A crawler's drive wheel turns round its own gearmotor, and this part holds both on one axis. Take the hull-side face of the 4 mm track plate as zero and outward as positive. The plate has a 43.3 mm bore and four M3 threads on a 50 mm circle; the hull wall behind it has a 58 mm hole. The wheel's 40 × 52 × 7 mm bearing lies from 8 to 15 mm. The gearhead is 32 mm in diameter, with its face at 16 mm, a 16 × 2 mm boss and four M3 threads on a 26 mm circle. A rotating coupling begins at 19.5 mm. The motor reacts 4 N m and the bearing carries 100 N; 100 pieces a year, in a dusty, damp place.

Bearing seat, motor bore and plate spigot must share an axis, which points to a turned part. It is 6061 aluminium.

A 57 mm flange, 4 mm thick, sits behind the plate and still passes the hull's hole. At 4 N m its four screws take 4 / (4 × 0.025) = 40 N each. The 43 mm body fits the plate's bore and ends in a shoulder at 8 mm, which touches only the bearing's inner ring. The seat is 39.99 mm, so that ring slides on by hand; beyond it the nose drops to 39 mm for easy entry.

The gearhead slips into a 32.4 mm bore and is screwed to a 3 mm end wall. The tube under the bearing is still 3.8 mm thick. The motor screws are countersunk, because the coupling turns only 0.5 mm beyond the wall.

The model, in FreeCAD:

```python
"""Motor mount."""

import math
import FreeCAD as App
import Part
from FreeCAD import Vector

CLEAR = {2: 2.4, 3: 3.4, 4: 4.5, 5: 5.5, 6: 6.6}  # clearance holes, ISO 273
SUNK = {3: 6.8, 6: 13.5}  # countersinks for ISO 10642
B6808 = (40, 52, 7)  # bore, outside, width
SHAFT_PLAY = 0.01
SHAFT_6808 = B6808[0] - SHAFT_PLAY
EDGE = 0.5  # lead-in chamfers
TRACK_Y = 108
WHEEL_W = 30
BOX_Y = 85  # the box's side, on which the inner plate lies
WHEEL_Y = TRACK_Y - WHEEL_W / 2
MOTOR_Y = 101
MOTOR_PCD = 26
MOTOR_BOSS = (16, 2)
MOUNT_FLANGE, MOUNT_PCD, MOUNT_D, MOUNT_NOSE, MOUNT_BORE, MOUNT_WALL = (57, 4), 50, 43, 39, 32.4, 3


def ring_of(radius, count, start=0):
    """Points spaced evenly round the origin."""
    return [(radius * math.cos(a), radius * math.sin(a)) for a in (math.radians(start + 360 * k / count) for k in range(count))]


def half_section(*points):
    """The half section of a round piece, from (diameter, height) corners; a third number chamfers that corner."""
    corners = [Vector(p[0] / 2, 0, p[1]) for p in points]
    outline = []
    for i, p in enumerate(points):
        corner = corners[i]
        if len(p) == 3:
            for neighbour in (corners[i - 1], corners[(i + 1) % len(corners)]):
                outline.append(corner + (neighbour - corner).normalize() * p[2])
        else:
            outline.append(corner)
    return Part.Face(Part.makePolygon(outline + outline[:1]))


MOUNT_END = MOTOR_Y + MOUNT_WALL - BOX_Y
MOUNT_SEAT = WHEEL_Y - BOX_Y
MOUNT = [(MOUNT_BORE, -MOUNT_FLANGE[1], EDGE), (MOUNT_FLANGE[0], -MOUNT_FLANGE[1], EDGE), (MOUNT_FLANGE[0], 0), (MOUNT_D, 0), (MOUNT_D, MOUNT_SEAT), (SHAFT_6808, MOUNT_SEAT), (SHAFT_6808, MOUNT_SEAT + B6808[2]),
         (MOUNT_NOSE, MOUNT_SEAT + B6808[2] + 1), (MOUNT_NOSE, MOUNT_END, EDGE), (MOTOR_BOSS[0] + 0.1, MOUNT_END), (MOTOR_BOSS[0] + 0.1, MOUNT_END - MOUNT_WALL), (MOUNT_BORE, MOUNT_END - MOUNT_WALL)]

mount = half_section(*MOUNT).revolve(Vector(0, 0, 0), Vector(0, 0, 1), 360)

for x, y in ring_of(MOUNT_PCD / 2, 4, 45):
    mount = mount.cut(Part.makeCylinder(CLEAR[3] / 2, MOUNT_FLANGE[1] + 2, Vector(x, y, -MOUNT_FLANGE[1] - 1)))

sink_depth = (SUNK[3] - CLEAR[3]) / 2  # 90 degree countersink
for x, y in ring_of(MOTOR_PCD / 2, 4, 45):
    mount = mount.cut(Part.makeCylinder(CLEAR[3] / 2, MOUNT_WALL + 2, Vector(x, y, MOUNT_END - MOUNT_WALL - 1)))
    mount = mount.cut(Part.makeCone(CLEAR[3] / 2, SUNK[3] / 2, sink_depth, Vector(x, y, MOUNT_END - sink_depth)))

result = mount
Part.show(result)
```
